- Job: carry a gearbox's input bearing and seal, and centre the motor adapter on the ring gear.
- Datum: the ring gear's end face; distances run toward the motor unless stated.
- Ring gear: 85 mm bore, 115 outside. Another bearing sits in that bore, starting 4.5 inside, and must stay free.
- Adapter: 82 mm register, 3 deep, its floor at 28.5; its skirt has a 115 bore near the datum.
- Four M8 screws on a 100 circle at quarter points clamp adapter to ring through this part, with about 62 kN in all.
- Bearing 35 x 55 x 10, from 6 to 16, free to float 0.3 toward the ring. A hub circlip beside it, on the motor side, sweeps 45 mm.
- Hub: 40 mm shoulder from 4.5 to 6, then a 30 mm seal land toward the ring.
- Grease on the ring side, up to 90 °C and 6,500 rpm. 1,500 a year.

Three diameters must share one axis: the 85 spigot, the 82 spigot and the 55 bearing seat. All are turned in one chucking from aluminium 6061-T6.

The 85 spigot is 3.6 long, so it stops 0.9 short of the neighbouring bearing. A tube 82 outside and 72 inside carries the screws' squeeze to the adapter. On its chamfered end face that is 62,000/1,018 = 61 MPa, which the alloy bears. The 6 mm disc is 114.8 across, 0.1 clear of the skirt all round.

A 2 mm wall with a 50.5 hole stops the bearing on the motor side and clears the hub's circlip. On the other side, a 58 x 2.15 groove holds a bore circlip 0.3 from the bearing, which gives the float.

The same 55 bore continues as the seat of a 30 x 55 x 7 seal, pressed in up to the circlip. A 1.2 mm long lead at its mouth starts the seal's case.

CAD program (FreeCAD, mm):

```python
"""Input flange.

z = 0 is the end toward the motor, and z runs toward the ring gear, whose end face is at z = 28.5.
A name in _Y is a distance from the motor's face, 29 mm before z = 0.
"""

import math
import FreeCAD as App
import Part
from FreeCAD import Vector

EDGE, FINE_EDGE = 0.5, 0.3  # edge breaks
ADAPTER_SCREW = (8, 55, 13, 6)
INPUT_BEARING = (35, 55, 10, 0.6)  # 61907: bore, outside, width, corner
CARRIER_BEARING = (65, 85, 10, 0.6)  # 61813; its outer ring floats
SEAL_W, SEAL_SINK = 7, 0.3
CASE_LEAD_RISE = 0.8
CASE_LEAD_L = 1.2
BORE_CLIP_T, BORE_GROOVE_D, BORE_GROOVE_W = 2, 58, 2.15  # DIN 472 55
CLEARANCE = {6: 6.6, 8: 9}
ADAPTER_L = 57.5
FLANGE_Y = 29
BODY_CIRCLE = 100
REGISTER_D = 82
INPUT_BEARING_Y, INPUT_FLOAT = 41.5, 0.3  # the float lets the motor shaft grow
FLANGE_L, FLANGE_MOUTH_D = ADAPTER_L - FLANGE_Y, 72
FLANGE_WALL, FLANGE_WALL_D, FLANGE_DISC_D, FLANGE_DISC_T = 2, 50.5, 114.8, 6
INPUT_SEAL_Y = INPUT_BEARING_Y + INPUT_BEARING[2] + INPUT_FLOAT + BORE_CLIP_T
RING_SEAT_D = CARRIER_BEARING[1]
FLANGE_SEAT, FLANGE_SEAL, FLANGE_DISC = INPUT_BEARING_Y - FLANGE_Y, INPUT_SEAL_Y - FLANGE_Y, FLANGE_L - FLANGE_DISC_T
FLANGE_END = FLANGE_SEAL + SEAL_W + SEAL_SINK
FLANGE_OUTSIDE = [(REGISTER_D, 0, FINE_EDGE), (REGISTER_D, FLANGE_DISC), (FLANGE_DISC_D, FLANGE_DISC), (FLANGE_DISC_D, FLANGE_L, EDGE),
                  (RING_SEAT_D, FLANGE_L), (RING_SEAT_D, FLANGE_END, EDGE)]
FLANGE_BORE = [(FLANGE_MOUTH_D, 0, EDGE), (FLANGE_MOUTH_D, FLANGE_SEAT - FLANGE_WALL), (FLANGE_WALL_D, FLANGE_SEAT - FLANGE_WALL),
               (FLANGE_WALL_D, FLANGE_SEAT), (INPUT_BEARING[1], FLANGE_SEAT), (INPUT_BEARING[1], FLANGE_END - CASE_LEAD_L),
               (INPUT_BEARING[1] + CASE_LEAD_RISE, FLANGE_END)]


def polar(radius, angle):
    return radius * math.cos(math.radians(angle)), radius * math.sin(math.radians(angle))


BODY_HOLES = [polar(BODY_CIRCLE / 2, a) for a in range(0, 360, 90)]


def half_section(outside, bore):
    """The face between two turned outlines, with their chamfers."""
    corners = outside + bore[::-1]
    points = [Vector(c[0] / 2, 0, c[1]) for c in corners]
    outline = []
    for i, corner in enumerate(corners):
        p = points[i]
        if len(corner) == 3:
            for neighbour in (points[i - 1], points[(i + 1) % len(points)]):
                outline.append(p + (neighbour - p).normalize() * corner[2])
        else:
            outline.append(p)
    return Part.Face(Part.makePolygon(outline + outline[:1]))


flange = half_section(FLANGE_OUTSIDE, FLANGE_BORE).revolve(Vector(0, 0, 0), Vector(0, 0, 1), 360)
groove = Part.makeCylinder(BORE_GROOVE_D / 2, BORE_GROOVE_W, Vector(0, 0, FLANGE_SEAL - BORE_GROOVE_W))
flange = flange.cut(groove)
for x, y in BODY_HOLES:
    flange = flange.cut(Part.makeCylinder(CLEARANCE[ADAPTER_SCREW[0]] / 2, FLANGE_END, Vector(x, y, 0)))

result = flange
Part.show(result)
```
